Each of two light receivers in a toy robot reads colour reflected from the floor. A bright lamp sits on the same board, its centre 9.4 mm away. Its light must not reach the receiver sideways, inside the housing. Please design the shade.

Distances run back from the housing's face. The wall is 1.8 mm thick and has a 5.4 mm hole on the receiver's axis. The board's front lies at 5.4 mm. The receiver stands on it: a 3 mm domed body whose tip reaches 0.9 mm, with a foot flange 3.8 mm wide and 1 mm thick.

The part is put in from behind before the board, carries no load, and must neither fall out nor rattle far. We need 60,000 a year, two per robot.

The shade has to close the whole gap from board to face, so it is a tube from 0.1 mm behind the face to the board at 5.4 mm. Black ABS blocks the light, and with a 3.3 mm bore in a 5.2 mm nose the wall there is 0.95 mm.

The nose passes through the 5.4 mm hole. Behind the housing wall the tube grows to 6.2 mm, and that shoulder can't follow. It sits 0.15 mm behind the wall, so the board traps the sleeve without clamping it and no glue is needed.

Inside, the bore opens to 4.1 mm from 4.2 mm back, which clears the receiver's flange by 0.2 mm in front. A chamfer widens the mouth.

The part is round, and its outside and its bore both step wider toward the board. In the bore, only the mouth's chamfer widens the other way, toward the face. A simple mould parted at the flange forms it: one stepped core pin, drawn out from behind, meets a short cone on the front half, and that cone forms the chamfer.

The model, in OpenSCAD:

```openscad
// Receiver sleeve. Shades a receiver from the lamp above it; about Z, with the face at z = 0.

$fn = 96;

LEAD_IN = 0.3;
WALL = 1.8;
TRAP_PLAY = 0.15;  // of the sleeve between the housing's wall and the board
// flange and step
SLEEVE_DIA = 5.2;
SLEEVE_BORE = 3.3;
SLEEVE_FLANGE = 6.2;
SLEEVE_STEP_D = 4.2;
BOARD_T = 1;
LOWER_D = 6.4;  // the lower board's back

foot = LOWER_D - BOARD_T;

rotate_extrude()
    polygon([
        [SLEEVE_BORE / 2 + LEAD_IN, 0.1],
        [SLEEVE_DIA / 2, 0.1],
        [SLEEVE_DIA / 2, WALL + TRAP_PLAY],
        [SLEEVE_FLANGE / 2, WALL + TRAP_PLAY],
        [SLEEVE_FLANGE / 2 - 0.05, foot],
        [SLEEVE_BORE / 2 + 0.4, foot],
        [SLEEVE_BORE / 2 + 0.4, SLEEVE_STEP_D],
        [SLEEVE_BORE / 2, SLEEVE_STEP_D],
        [SLEEVE_BORE / 2, 0.1 + 2 * LEAD_IN]
    ]);
```
